- Closes a belt drive on the side of a robot's wrist against dust and knocks. Two per robot, 600 a year.
- Datum: the flat cheek it sits on. The cheek is a long oval: two end arcs of 56.7 mm radius, centres 95 mm apart.
- Belt pocket in the cheek: the same centres, 46 mm radius.
- Threads: six M3, 8 mm deep, 50.5 mm from the nearer centre. Measured from the line that joins the centres outwards, they lie at 0° and ±80° at each end.
- Inside: shafts and pulleys turn up to 7 mm proud of the cheek.
- Outside: the wrist enters fixtures, so nothing may stand more than 22 mm off the cheek or catch on them.
- The belts must be reached for service.

The pulleys need 7 mm, so the cover is hollowed 9 mm deep and keeps 2 mm clear of them. A 3 mm skin over that makes it 12 mm thick, well under the 22 allowed.

Its outline has 55 mm end arcs, 1.7 mm inside the cheek's edge, so a small shift of the cover does not show or catch. The hollow's arcs are 45 mm, which leaves a flat rim 10 mm wide for sealing and for the six screws. The outer edge is rounded to 3 mm, and the 6 mm counterbores for the heads run 1.5 mm into that rounding. Heads sunk 3 mm, level with the outer face, would stand about 0.2 mm proud there and could catch on a fixture. So the counterbores are 3.5 mm deep, which puts the heads 0.1 mm below the lowest point of the counterbores' edges.

The shape is simple and shallow, and 600 a year hardly repay a die. It is milled from 6061 flat bar, the inside first and then the face, and painted. The screw pattern is symmetrical, so one cover fits both sides.

CAD program (CadQuery, mm):

```python
"""Side cover. Its rim lies on the cheek at z = 0, and its outer face looks along +z. The centres of its end arcs lie on the x axis, at 545 and 640."""

import math
import cadquery as cq

FOREARM = 640  # x of the wrist centre, measured from the elbow
CHEEK_X = 545
SIDE_COVER_R, SIDE_COVER_T = 55, 12


def oval(x0, x1, radius):
    return cq.Workplane("XY").center((x0 + x1) / 2, 0).slot2D(x1 - x0 + 2 * radius, 2 * radius)


CLEAR = {3: 3.4, 4: 4.5, 5: 5.5, 6: 6.6, 8: 9, 10: 11, 12: 13.5, 16: 18}

POCKET_R = 46
COVER_SCREW_R = 50.5
COVER_SCREWS = [
    (x + COVER_SCREW_R * math.cos(math.radians(a)), COVER_SCREW_R * math.sin(math.radians(a)))
    for x, angles in ((CHEEK_X, (100, 180, 260)), (FOREARM, (80, 0, -80)))
    for a in angles
]
SIDE_COVER_EDGE, SIDE_COVER_SKIN = 3, 3

cover = (
    oval(CHEEK_X, FOREARM, SIDE_COVER_R)
    .extrude(SIDE_COVER_T)
    .faces(">Z")
    .edges()
    .fillet(SIDE_COVER_EDGE)
    .cut(oval(CHEEK_X, FOREARM, POCKET_R - 1).extrude(SIDE_COVER_T - SIDE_COVER_SKIN))
    .faces(">Z")
    .workplane(origin=(0, 0, SIDE_COVER_T))
    .pushPoints(COVER_SCREWS)
    .cboreHole(CLEAR[3], 6, 3.5)  # so deep that the heads stay below the rounded edge
)

result = cover
```
